- The tilt joint of a spotlight: this part links the barrel, which pans, to the lamp and carries the wires through the bend.
- Datum: the tilt centre, on the barrel's axis, 6.5 mm above the barrel's lower end.
- Barrel: 14 mm outside, with an 11.25 mm bore down which the part is dropped. The bore ends in a 60 degree cone that carries the part.
- A slot 7.2 mm wide opens the barrel on one side and at its end. Its back is 4.25 mm behind the datum and its top 4.25 mm above. The part must stop there at straight down and at level, and must not spin.
- A spring seat presses from above with 190 N; friction holds the aim.
- The lamp screws on with an M7 x 0.75 thread, 10.7 mm deep, its face 9.5 mm from the datum.
- Worst load: 50 N across the lamp's axis at its rim, 88.5 mm from the datum, against the stop.
- Six loose wires, 2.6 mm as a bundle, come from above at every tilt.
- Greased; 80,000 a year.

An 11 mm ball drops down the bore and wedges in the cone, which doubles the spring's 190 N to 380 N at the contact. That gives strong friction from a small joint.

The neck is 8.5 mm across, so it meets the slot's back when the lamp hangs down and the slot's top when it is level. Two flats, 7 mm apart, run in the slot with 0.2 mm of play and stop the spin. They begin 3.4 mm below the centre, just under the cone's contact circle at 2.75.

The wires need a way in at any tilt. A 3 mm slit opens the ball on the side that turns upward, and a rounded 45 degree ramp leads from it into the 3.6 mm bore.

The M7 shank is 9.5 mm long. Its relief, 6 mm across, is the weakest place: the rim is 79 mm from it, and 50 N x 79 mm gives about 215 MPa there. Half-hard C360 brass, which yields at about 310 MPa, bears that; soft bar yields at about 125 MPa and would bend, so the bar must be ordered half-hard. It is turned from bar; flats and slit are milled in one set-up, and it is nickel plated.

The model, in CadQuery:

```python
"""Knuckle. Bored ball. The flats on its neck run in the slot; the slit leads the wires down a round ramp into the bore."""

import cadquery as cq

SHANK_D = 7
FINE_P = 0.75
RELIEF_W, RELIEF_DEPTH, LEAD_IN = 1.5, 2 / 3, 0.6  # the depth in pitches
NECK_D, NECK_AF, NECK_L = 8.5, 7, 9.5
BALL_D, BALL_TOP, FLAT_START, SHANK_L, WIRE_BORE, SLIT_W, RAMP_L = 11, 5, 3.4, 9.5, 3.6, 3, 2


def rod(d, z0, z1):
    return cq.Workplane("XY", origin=(0, 0, z0)).circle(d / 2).extrude(z1 - z0)


def male_thread(d, pitch, shoulder, tip):
    """A threaded end with its relief and lead-in."""
    start = shoulder + (RELIEF_W if tip > shoulder else -RELIEF_W)
    relief = rod(d - 2 * RELIEF_DEPTH * pitch, shoulder, start)
    thread = rod(d, start, tip).faces(">Z" if tip > shoulder else "<Z").edges().chamfer(LEAD_IN)
    return relief.union(thread)


above_ball = cq.Workplane("XY", origin=(0, 0, BALL_TOP)).box(BALL_D, BALL_D, BALL_D, centered=(True, True, False))
flats = (
    cq.Workplane("XY", origin=(0, 0, -FLAT_START))
    .rarray(1, NECK_AF + BALL_D, 1, 2)
    .rect(BALL_D, BALL_D)
    .extrude(-NECK_L)
)
ramp = cq.Solid.extrudeLinear(
    cq.Wire.makeCircle(SLIT_W / 2, cq.Vector(RAMP_L, 0, -FLAT_START), cq.Vector(0, 0, 1)),
    [],
    cq.Vector(-RAMP_L, 0, -RAMP_L),
)
slit = (
    cq.Workplane("XZ")
    .polyline([(0, -FLAT_START - RAMP_L), (RAMP_L, -FLAT_START), (BALL_D, -FLAT_START), (BALL_D, BALL_D), (0, BALL_D)])
    .close()
    .extrude(SLIT_W / 2, both=True)
)

knuckle = (
    cq.Workplane("XY")
    .sphere(BALL_D / 2)
    .cut(above_ball)
    .union(rod(NECK_D, -NECK_L, 0))
    .cut(flats)
    .union(male_thread(SHANK_D, FINE_P, -NECK_L, -NECK_L - SHANK_L))
    .faces(">Z")
    .workplane(origin=(0, 0, 0))
    .hole(WIRE_BORE)
    .cut(cq.Workplane(obj=ramp))
    .cut(slit)
)

result = knuckle
```
